Each press of a syringe dispenser's button drives a plastic rack down through this small part. Positions are from its pivot pin, in the driving position; the rack is in front.
- Pivot: 2 mm pin between cheeks 4.2 mm apart.
- Rack: teeth 4 mm wide, 0.6 deep, 1 mm pitch; tooth roots 5.5 in front. The driven tooth's top is 13 below.
- Rest: folded back 10.4° by a tube's bore, in front of a web 2.2 behind the pin. A 1.4 N spring pushes it forward, 4.6 below the pin.
- Return: as the part rises, the tube's window edge must fold it in again.
- End of rack: it swings 6° further, and an end 17.9 below the pin must then strike a step and block the button. In normal driving that end must stay within 2.2 in front.
- Load: 30 N downwards, 330,000 strokes.
- Needed: 20,000 a year.

Wear decides the material. A nose that bears on a tooth 0.6 mm deep for 330,000 strokes must keep its edge, so I take 420 stainless steel, hardened to about 50 HRC. Metal injection moulding gives the profile and the eye in one step, and the flat side is a face to sinter on. Tumbling rounds the edges that rub in the tube.

The part is 4 mm wide, as the teeth are. The nose is relieved by 0.15 mm towards the pin, so it bears at the tooth's root. Standing 5.5 mm forward and 13 mm down, it is pulled into the tooth by 5.5/13 = 0.42 of the load. Its upper side slopes at 35°, so the window's edge can fold it in.

The leg is about 2 mm thick above the nose, where its middle lies 3.3 mm behind the line of force from nose to pin: 30 × 3.3/(4 × 2²/6) = 37 MPa. Its back slopes by 10.4°, so when folded it stands upright, square to the spring and 0.4 mm clear of the web. The tail runs on 4.9 mm below the nose.

CAD program (build123d, mm):

```python
"""Pawl. About its pin, as it stands when it drives. The nose is relieved to bear at the tooth's root."""

from math import cos, radians, sin, tan
from build123d import *

PIN_EYE = 2.1
ROOT_X = -11
SPINE_HALF = 2
PAWL_X, PAWL_L, PAWL_W, PAWL_EYE_R, PAWL_BACK, PAWL_FOLD, PAWL_RAMP = -5.5, 13, 2 * SPINE_HALF, 2.2, 1.8, 10.4, 35
TAIL_X = -7.7
TAIL_L = 4.9


def polar(r, angle):
    return r * cos(radians(angle)), r * sin(radians(angle))


tip, tail, end = ROOT_X - PAWL_X, TAIL_X - PAWL_X, PAWL_L + TAIL_L
back = PAWL_BACK / cos(radians(PAWL_FOLD))
run, rise = polar(4.2, PAWL_RAMP)
with BuildPart() as pawl:
    with BuildSketch(Plane.XZ) as outline:
        Polygon((-1, 0), (tip + run, 0.15 + rise - PAWL_L), (tip, 0.15 - PAWL_L), (tip, -PAWL_L), (tail, 0.15 - PAWL_L), (tail, -end),
                (back - end * tan(radians(PAWL_FOLD)), -end), (back, 0), align=None)
        fillet(outline.vertices().filter_by(lambda v: v.X > tip + 1 and 1 - end < v.Y < -1), 0.5)
        Circle(PAWL_EYE_R)
        Circle(PIN_EYE / 2, mode=Mode.SUBTRACT)
    extrude(amount=PAWL_W / 2, both=True)

result = pawl.part
```
